A robot's waist must turn ±179° and then stop. One fixed dog cannot allow that, so a loose part between dog and turret has to give way by about 11° each side.

Heights are from the waist bearing's top face:
- The turret's hub, 58 mm in diameter, passes through the part. The turret's underside is at 5 mm.
- Dog: a steel screw head, 7 mm across, at radius 41.5, up to height 3.6.
- In the turret's underside, a curved track 10.2 mm wide at radius 41.5 runs up to 10.2. Two rubber buffers in it fill heights 6.2 to 10.2. They are placed for a round lug of 10 mm.
- A cable drum leaves radius 47.9 free.

The drive can push with 40 N m. The part must turn freely without lubrication care. Two are made a year.

The dog and the buffers lie at the same radius but at different heights, so the part needs an arm low down and a lug above it. A flat ring round the hub carries both.

At 40 N m the push is 40 / 0.0415 = 964 N. The dog touches the arm along a line only about 3 mm high, which would dent aluminium, so I mill the ring from 42CrMo4 plate. The lug, 10 mm thick, is bent by 964 N about 3 mm above the ring: 30 MPa.

The ring is 4.6 mm thick in a 5 mm gap, and its bore of 58.2 mm leaves 0.1 mm round the hub. Its outside radius of 35 mm passes inside the dog's head, which begins at 38. Only the arm, 10 mm wide, reaches out to 46.5 mm, 1.4 mm short of the cable drum. Fillets of 4.2 mm join arm and ring. The lug stands 9.2 mm high from the underside. It clears the track's floor by 1 mm when the ring lies on the bearing, and by 0.6 mm when the ring is lifted against the turret.

The model, in FreeCAD:

```python
"""Stop ring. Turns freely round the turret's hub. The dog meets its arm, and its lug runs between the turret's buffers.
z = 0 is the ring's underside, which lies loose on the bearing's top face."""

import FreeCAD as App
import Part
from FreeCAD import Vector

RING_PCO = 83
STOP_LUG_D = 10
STOP_RING_R, STOP_RING_T, STOP_RING_PLAY, TURRET_STEP_R = 35, 4.6, 0.1, 29
WAIST_STOP_R = RING_PCO / 2

ring = Part.makeCylinder(STOP_RING_R, STOP_RING_T)
arm = Part.makeBox(WAIST_STOP_R, STOP_LUG_D, STOP_RING_T, Vector(0, -STOP_LUG_D / 2, 0))
ring = ring.fuse(arm).removeSplitter()

# the two upright edges where the arm leaves the ring
corners = [e for e in ring.Edges if e.BoundBox.XMin > 1 and e.BoundBox.XMax < STOP_RING_R]
ring = ring.makeFillet(4.2, corners)

ring = ring.cut(Part.makeCylinder(TURRET_STEP_R + STOP_RING_PLAY, STOP_RING_T))

lug = Part.makeCylinder(STOP_LUG_D / 2, 2 * STOP_RING_T, Vector(WAIST_STOP_R, 0, 0))
result = ring.fuse(lug).removeSplitter()
Part.show(result)
```
